The hand tiller of a robot springs back to its upright rest against a polyurethane buffer. We need the part that carries this buffer, and an adjustable stop screw that ends the travel before the buffer is crushed.

It goes on the open front end of a square steel beam, 90 mm outside with 8 mm walls. From the beam's axis, the buffer's M8 stud is at 36 mm up and the M8 stop screw at 15 mm up, both in the middle and parallel to the beam. The return spring leaves the beam below them, and swings as high as 2 mm above the axis.

The buffer takes 6 J in 9 mm, so it pushes back with about 1.3 kN. Both screws must be adjustable from the front. 300 a year.

The spring needs the lower half of the beam's mouth, so the plate closes only the upper part: from 5 mm above the axis to the beam's top, 40 mm high. It is 82 mm wide, which leaves 4 mm of the beam's end on each side for a weld.

Both M8 threads are tapped straight into the plate, and lock nuts in front hold the setting. A thickness of 10 mm has room for eight turns.

The load bends the plate across the 74 mm between the beam's walls: 1.33 kN x 74 / 4 = 25 Nm. Both holes lie in the middle section, which leaves 24 x 10 mm, or 400 mm³, and 62 MPa. S235 is ample and welds easily. The plate is laser-cut, tumbled and tapped before welding. Once it is on the beam, the top wall, from 37 mm up, lies behind the upper 3 mm of the buffer's hole: it would stop a tap, and it lets the buffer's stud no deeper than the plate's 10 mm. The welds run down the plate's sides, 37 mm from the holes, so that heat does not spoil the threads.

CAD program (build123d, mm):

```python
"""Stop plate, with its back on z = 0. y is the height above the floor; the beam's axis is at y = 161."""

from build123d import *

BEAM = 90
BEAM_Z = 161
BEAM_TOP = BEAM_Z + BEAM / 2
TILLER_BUFFER_Z = 197
STOP_SCREW_Z = 176
STOP_PLATE_Z = (166, BEAM_TOP)  # the spring swings under it
TAPPED_T = 10


def drill(d, *spots):
    """Round holes in the sketch that is being drawn."""
    return [Pos(*spot) * Face(Wire.make_circle(d / 2)) for spot in spots]


low, high = STOP_PLATE_Z
with BuildPart() as part:
    with BuildSketch():
        with Locations((0, (low + high) / 2)):
            RectangleRounded(BEAM - 8, high - low, 6)
        add(drill(8, (0, STOP_SCREW_Z), (0, TILLER_BUFFER_Z)), mode=Mode.SUBTRACT)
    extrude(amount=TAPPED_T)

result = part.part
```
